Twenty of these are needed each year. In a robot's leg, pairs of them hang a spring's tip from the thigh, one on each side.

The part links two parallel pins, 48 mm apart. Each pin is 8 mm thick, hardened, and has 5.2 mm of free length between a flat face and a 13 mm screw head. The part must swing freely on both pins, by a few degrees at every step, without grease and without rattling.

Its worst load is a pull of 1.9 kN along the line between the pins. The leg is used indoors, in dust but not in water.

A small swing under load at every step would wear bare aluminium on steel, and grease is ruled out. So each eye takes a pressed PTFE-lined bush, 8 mm inside and 10 outside. The pressure on it is 1,900 / (8 × 5) = 48 N/mm².

The plate is 5 mm thick, which leaves 0.1 mm on each side between face and screw head. That is enough to swing and too little to rattle.

The weakest place is beside the bush in the smaller eye, 16 mm across. Two walls of 3 mm carry the pull there: 1,900 / (2 × 3 × 5) = 63 MPa. The other eye is 20 mm across. Between them the shank is 11 mm wide and sees 35 MPa, with 14 mm radii into the eyes.

It is a flat outline with two fitted bores, milled from 7075 in two set-ups and anodised.

The part in OpenSCAD (millimetres):

```openscad
// Shackle. Waisted between two eyes, each with a bush.

$fn = 96;

LEAD_IN = 0.4;  // chamfer on the bores
SHACKLE_L = 48;
SHACKLE_T = 5;
SHACKLE_EYES = [10, 8];
SHACKLE_WAIST = 11;
SHACKLE_FILLET = 14;
SHACKLE_BUSH_D = 10;
eps = 0.01;

// A fitting bore through a plate of thickness t, with its lead-in on top.
module seat(d, t) {
    translate([0, 0, -eps])
        cylinder(d = d, h = t + 2 * eps);
    translate([0, 0, t - LEAD_IN])
        cylinder(r1 = d / 2, r2 = d / 2 + LEAD_IN + eps, h = LEAD_IN + eps);
}

module outline() {
    upper = SHACKLE_EYES[0];
    lower = SHACKLE_EYES[1];

    offset(r = -SHACKLE_FILLET) offset(delta = SHACKLE_FILLET) {
        circle(upper);
        translate([0, -SHACKLE_WAIST / 2])
            square([SHACKLE_L, SHACKLE_WAIST]);
        translate([SHACKLE_L, 0])
            circle(lower);
    }
}

module shackle() {
    difference() {
        linear_extrude(SHACKLE_T)
            outline();
        for (x = [0, SHACKLE_L])
            translate([x, 0, 0])
                seat(SHACKLE_BUSH_D, SHACKLE_T);
    }
}

shackle();
```
